This inner wall of a gantry truck passes the beam's load into the truck's sole, to which it is welded.

Positions are (length from the truck's front, height from the sole's underside). The truck is 780 long, the sole 12 thick, and the lid lies at 337. The beam's end plate, 120 wide and 180 high, is centred at (345, 208), 2 mm off the wall; this gap is filled with epoxy once the beam hangs square, and the bolts are tightened when it has set. It has four M12 threads at ±30 and ±62 from that centre, and two 8 mm dowels on the centre line at ±68. Bolts go in from inside the truck. The joint carries up to 1.7 kN m, bending the beam's end forward or back.

A bundle of cables, about 70 mm across, passes through the beam's centre, and in the left truck some leave again at (700, 195). Grommets for 80 mm holes, open and blind, are in stock. The lid takes M4 screws at lengths 30, 390 and 750, 6 mm in from the wall's face. Left and right trucks are mirrored: 48 walls a year.

Since the joint is bolted from inside the box, the wall is a flat plate with no flange of its own: 780 by 325 in 12 mm S235, laser cut and welded upright on the sole.

The thickness has two uses. It spreads the bolt forces, which are up to 1,700 / 0.06 / 2 = 14 kN a bolt. It also takes the lid's M4 threads in its top edge, with 4 mm of steel on either side, so the lid needs no welded strip here.

The bolt holes are 13.5, so the beam can be set square before it is tightened. The two dowels then hold that position; their holes are reamed together with the beam's end plate.

Two 80 mm holes pass the cables; in the right truck a blind grommet closes the rear one. The one in the joint leaves 22 mm of plate to the nearest bolt hole, and 20 at the faces, where it is rounded. Nothing is handed, so one blank serves both trucks. The outer edges are broken by 0.3; the other holes stay as the laser leaves them.

That is not good enough for the hole in the joint. The beam's end plate lies too close behind it for a grommet, and the cables pass its edge with only about 5 mm to spare; on a sharp one they can chafe through. After laser cutting, this hole is therefore milled to a radius of 2 mm on both faces of the plate: only one of them meets the cables, but it is the opposite one in the other truck, and so the wall still serves both.

Inside the beam, the cables pass the far edge of the end plate's own hole just as closely. The end plate's designer is asked for the same radius of 2 mm there.

CAD program (FreeCAD, mm):

```python
"""Truck wall, drawn lying flat: x is the length from the truck's front, y the height from the sole's underside."""

import math
import FreeCAD as App
import Part
from FreeCAD import Vector

GIRDER_TOP = 705
SEAT = (60, 4820, 20)
BEDDING_T = 2
SEAT_TOP = GIRDER_TOP + SEAT[2] + BEDDING_T
BLOCK = {25: (48, 84, 40, 5.5), 20: (44, 77.5, 30, 4.6), 15: (34, 61.4, 28, 4.3)}  # width, length, top, underside
PLATE_T = 12
TRUCK_W, TRUCK_L, TRUCK_WALL_H = 200, 780, 325
TRUCK_Y = 1430
TRUCK_Z = SEAT_TOP + BLOCK[25][2]
SHELL_T = 4
LID_Z = PLATE_T + TRUCK_WALL_H
BULKHEAD_Y, BULKHEAD_W = (292, 540), TRUCK_W - PLATE_T - SHELL_T
BULKHEAD_X = PLATE_T + BULKHEAD_W / 2
BULKHEAD_SCREW = (66, 24)
LID_SCREWS = [(PLATE_T / 2, y) for y in (30, TRUCK_L / 2, TRUCK_L - 30)] + [(BULKHEAD_X + BULKHEAD_SCREW[0], y + BULKHEAD_SCREW[1]) for y in BULKHEAD_Y]
LOOM_Y = 700
LOOM_Z = 195
LOOM_HOLE = 80
LOOM_ROUNDING = 2  # where the cables pass without a grommet
BEAM_Y, BEAM_Z = 1775, 975
FLANGE_BOLTS = [(y, z) for y in (-30, 30) for z in (-62, 62)]
FLANGE_DOWELS = [(0, -68), (0, 68)]
COARSE = {3: 0.5, 4: 0.7, 5: 0.8, 6: 1, 8: 1.25, 10: 1.5, 12: 1.75}
CLEAR = {3: 3.4, 4: 4.5, 5: 5.5, 6: 6.6, 8: 9, 10: 11, 12: 13.5}
EDGE = 0.3  # cut edges of large sheets and tubes that a hand meets are broken by so much


def holes(part, d, depth, spots, on=App.Placement()):
    """Holes from a plane, along its normal or, with a negative depth, against it."""
    direction = on.Rotation.multVec(Vector(0, 0, math.copysign(1, depth)))
    return part.cut([Part.makeCylinder(d / 2, abs(depth), on.multVec(Vector(x, y, 0)), direction) for x, y in spots])


def blind_threads(part, d, depth, spots, on):
    part = holes(part, d - COARSE[d], depth + math.copysign(2 * COARSE[d], depth), spots, on)
    return holes(part, d, depth, spots, on)


def break_edges(sheet, t, edge):
    """Chamfers both sides of a sheet's outline and openings. With no edge, it stays as the laser leaves it."""
    if not edge:
        return sheet
    rim = [e for e in sheet.Edges if abs(e.CenterOfMass.z - t / 2) > t / 4]
    return sheet.makeChamfer(edge, rim)


BEAM_IN_TRUCK = (BEAM_Y - TRUCK_Y, BEAM_Z - TRUCK_Z)
edge = EDGE

p = Part.makeBox(TRUCK_L, TRUCK_WALL_H, PLATE_T, Vector(0, PLATE_T, 0))
p = break_edges(p, PLATE_T, edge)
p = holes(p, LOOM_HOLE, PLATE_T, [BEAM_IN_TRUCK])
p = p.makeFillet(LOOM_ROUNDING, [e for e in p.Edges if isinstance(e.Curve, Part.Circle)])  # both faces of this hole, the only one so far
beam = App.Placement(Vector(*BEAM_IN_TRUCK, 0), App.Rotation())
p = holes(p, CLEAR[12], PLATE_T, FLANGE_BOLTS, beam)
p = holes(p, 8, PLATE_T, FLANGE_DOWELS, beam)
p = holes(p, LOOM_HOLE, PLATE_T, [(LOOM_Y, LOOM_Z)])  # takes a grommet
top = App.Placement(Vector(0, LID_Z, 0), App.Rotation(Vector(1, 0, 0), 90))
p = blind_threads(p, 4, 8, [(y, PLATE_T / 2) for x, y in LID_SCREWS if x < PLATE_T], top)

result = p
Part.show(result)
```
